- Sits at the foot of a swinging safety gate and links it to its spring, lock and switch.
- Datum: the gate's axis; angles run from the shut gate's direction, positive the way it opens.
- Turns 2 mm above a steel floor. A Ø30 gate tube stands on it, and a Ø16 pivot pin passes down the axis.
- At 38 mm radius: a Ø12 spring pin at 29°, which also stops the gate in a slot in the floor; a Ø10 lock bolt at 164°, rising 9 mm from the floor; an M12 proximity switch at 0°, range 4 mm, that must see steel only when the gate is nearly shut.
- A leaning person puts 3.0 kN on the spring pin, sideways.
- Right and left gates: 1,200 a year.

All three devices work at one radius, so the lever is a flat plate with three lobes round a 42 mm hub. I cut it by laser from 8 mm S235. Turned over, it fits the opposite gate.

Each lobe is 28 mm wide, which leaves about 8 mm of steel round the spring pin's 12.4 mm hole and the lock's 12 mm one. The 3.0 kN bends the pin's lobe over 17 mm where it leaves the hub: 51,000 / 1,045 = 49 MPa. The bolt rises 9 mm, crosses the 2 mm gap and engages by 7 mm, with 1 mm of play a side.

The third lobe has no hole. It is centred at 10°, not over the switch at 0°. It still covers the sensor when the gate is shut, but its edge passes the sensor's middle after about 12° of opening, little more than half the swing that a centred lobe would need.

The part in CadQuery (millimetres):

```python
"""Gate lever."""

import cadquery as cq

FLOOR_T = 8
GATE_PIN = 16
LEVER_R = 38
LEVER_LEAD = 29
LOCK_LEAD = 164
SPRING_PIN = 12
LOCK_BOLT = 10


def along(lead, r):
    return cq.Workplane("XY").transformed(rotate=(0, 0, -lead)).center(r, 0)


lever = cq.Workplane("XY").circle(21).extrude(FLOOR_T / 2, both=True)
for lead in (10, LEVER_LEAD, LOCK_LEAD):
    lobe = along(lead, LEVER_R / 2).slot2D(LEVER_R + 28, 28).extrude(FLOOR_T / 2, both=True)
    lever = lever.union(lobe)

for lead, r, d in (
    (0, 0, GATE_PIN + 0.2),
    (LEVER_LEAD, LEVER_R, SPRING_PIN + 0.4),
    (LOCK_LEAD, LEVER_R, LOCK_BOLT + 2),
):
    lever = lever.cut(along(lead, r).circle(d / 2).extrude(FLOOR_T, both=True))

result = lever
```
